Wear part for a mopping robot: customers wash it and buy more by post. One ships in each robot, 300,000 a year, spares on top. Origin on the floor midway between the wheels; y backward, z up, mm.

- It fills the 4 mm between the floor and a flat plate covered with hook tape.
- Plate outline: a disc of radius 164, cut off at x ±135.
- In front the plate's underside bends up by 30° at y 64.6, into a groove that ends at a wall at y 59.7. The cloth's front edge must lie in there, so that door sills don't peel it off.
- Four holes at y 75.5, x ±35 and ±105, wet it from above.
- Pressed down with about 3 N in all.

Microfibre with a loop backing holds water, wipes well at a light 3 N and grips the hook tape directly, so there is nothing to sew on. It is cut with a die in one stroke, which suits a cheap spare.

The cloth is 4 thick to fill the gap. Its outline stands out 2 past the plate, radius 166 and x ±137.

The front edge is ironed up over a form to 30°, with an inner radius of 4, starting at y 65.7. It then runs on straight for 2. That puts the edge in the groove, about 0.3 short of the wall, where a sill passes under it. The set crease also shows the customer which side is the front. No holes are needed, since the water spreads through the pile from the four outlets.

The part in build123d (millimetres):

```python
"""Mop cloth."""

import math
from build123d import *

DRAFT = 0.6
RAMP = 30  # slope of what meets a door sill
MOP_R = 164
MOP_X = 135
MOP_Y = 65.7
MOP_Z = 4
CLOTH_RIM, CLOTH_TUCK = 2, 2  # the cloth stands out round the plate; ahead of MOP_Y it turns up at the ramp's angle, and runs on so far


def one(faces):
    return Sketch() + list(faces)


def facing_up(wire):
    face = Face(wire)
    return face if face.normal_at().Z > 0 else Face(face.wrapped.Reversed())


def disc(d, *places):
    return one(Pos(x, y) * Face(Wire.make_circle(d / 2)) for x, y in places or [(0, 0)])


def outline(*corners):
    """A polygon; a third number rounds that corner."""
    face = facing_up(Wire.make_polygon([c[:2] for c in corners]))
    for x, y, *radius in corners:
        if radius and radius[0]:
            face = face.fillet_2d(radius[0], [face.vertices().sort_by_distance((x, y, 0))[0]])
    return one([face])


def rect(x0, x1, y0, y1, r=0):
    return outline((x0, y0, r), (x1, y0, r), (x1, y1, r), (x0, y1, r))


def prism(sketch, z0, z1, draft=DRAFT):
    """The sketch lies at z0, and the solid narrows by the draft toward z1."""
    solids, way = [], math.copysign(1, z1 - z0)
    for face in sketch.faces():
        solid = Solid.extrude(Pos(0, 0, z0) * face, (0, 0, z1 - z0))
        flanks = [f for f in solid.faces() if abs(f.normal_at().Z) < 0.5]
        solids.append(solid.draft(flanks, Plane((0, 0, z0), z_dir=(0, 0, way)), draft) if draft else solid)
    return Part() + solids


def pad(sketch, z0, z1, draft=DRAFT):
    add(prism(sketch, z0, z1, draft))


def behind(y):
    return rect(-200, 200, y, 200)


def mop_plan(inset=0, front=MOP_Y):
    return (disc(2 * (MOP_R - inset)) & behind(front)) & rect(-MOP_X + inset, MOP_X - inset, 0, 200)


with BuildPart() as cloth:
    pad(mop_plan(-CLOTH_RIM), 0, MOP_Z, 0)
    bend = Axis((0, MOP_Y, 2 * MOP_Z), (-1, 0, 0))
    revolve(cloth.faces().sort_by(Axis.Y)[0], bend, RAMP)
    extrude(cloth.faces().filter_by(GeomType.PLANE).sort_by(Axis.Y)[0], CLOTH_TUCK)

result = cloth.part
```
